- Holds a robot's cable bundle where it leaves the top of the turning base joint, so that the joint's twist stays in the cables below.
- Datum: the joint's axis and the clamp's underside.
- The cables wear a rubber sleeve, 45 mm outside and 16 mm tall, to be squeezed to 44 mm. A separate cap closes on it from the other side, with two M5 screws 60 mm apart.
- All this sits in an 80 mm bore in the iron frame, open on two opposite sides. The cap and its screws come in through one of them.
- Through the other opening, 10 mm below the clamp, is a ledge with M6 threads 70 and 86 mm from the axis. Steel spacers stand on them, with necks 8.9 mm across that reach up through the clamp.
- Load: about 1 Nm of twist and 10 N of pull. The cables are already in place when the clamp is fitted.
- 1,500 a year.

The cables are laid first, so the clamp can't be a closed ring. It is half of one, with an arm that reaches through the opening to the ledge.

Loads are small, and the piece sits among cables, so I use acetal: light, and kind to a cable's jacket. It is milled from 16 mm plate, as tall as the sleeve, then drilled. A laser won't do: acetal this thick can catch fire under the beam, and it gives off formaldehyde. A half-bore of 44 mm squeezes the rubber.

The head is 74 mm wide. Its corners reach 38.5 mm from the axis, inside the 40 mm radius of the frame's bore. That width leaves 15 mm beside the half-bore for the cap's M5 threads, 12 mm deep.

The arm is 24 mm wide and ends at 96 mm. Two 9 mm holes fit over the spacers' necks, so the M6 screws bear on steel and the plastic can't creep loose under them. Two screws in line also stop the arm from turning.

CAD program (OpenSCAD, mm):

```openscad
// Window clamp.

$fn = 96;
eps = 0.01;

pitch = 0.8;  // M5

window_screws = [[70, 0], [86, 0]];

function unit(v) = v / norm(v);

// The arc of radius r that rounds corner p between its neighbours a and b.
function rounded(a, p, b, r) =
    let (
        u = unit(a - p),
        v = unit(b - p),
        half = acos(u * v) / 2,
        centre = p + unit(u + v) * r / sin(half),
        from = p + u * r / tan(half) - centre,
        start = atan2(from.y, from.x),
        turn = (180 - 2 * half) * sign(u.y * v.x - u.x * v.y),
        n = ceil($fn * abs(turn) / 360)
    )
    [for (i = [0:n]) centre + r * [cos(start + turn * i / n), sin(start + turn * i / n)]];

function xy(p) = [p.x, p.y];

// A face through corners [x, y] or [x, y, radius].
module outline(points) {
    n = len(points);
    polygon([
        for (k = [0:n - 1])
            each len(points[k]) == 3
                ? rounded(xy(points[(k + n - 1) % n]), xy(points[k]), xy(points[(k + 1) % n]), points[k][2])
                : [points[k]]
    ]);
}

// A drilled hole below z = 0, tapped M d so deep.
module tapped(d, thread) {
    r = (d - pitch) / 2;
    depth = thread + ceil(2.5 * pitch);
    rotate_extrude()
        polygon([
            [0, -depth - r * tan(20)], [r, -depth], [r, -thread],
            [d / 2, -thread], [d / 2, eps], [0, eps]
        ]);
}

thickness = 16;
window_bore = 44;
window_cap_screws = [[-30, 0], [30, 0]];

difference() {
    linear_extrude(thickness)
        difference() {
            outline([
                [0, -37], [11, -37, 3], [22, -30, 6], [36, -12, 6], [96, -12, 6],
                [96, 12, 6], [36, 12, 6], [22, 30, 6], [11, 37, 3], [0, 37]
            ]);
            circle(d = window_bore);
        }

    // screws
    for (p = window_screws)
        translate([p.x, p.y, -1])
            cylinder(d = 9, h = thickness + 2);

    // cap
    for (p = window_cap_screws)
        translate([0, -p.x, thickness / 2 + p.y])
            rotate([0, -90, 0])
                tapped(5, 12);
}
```
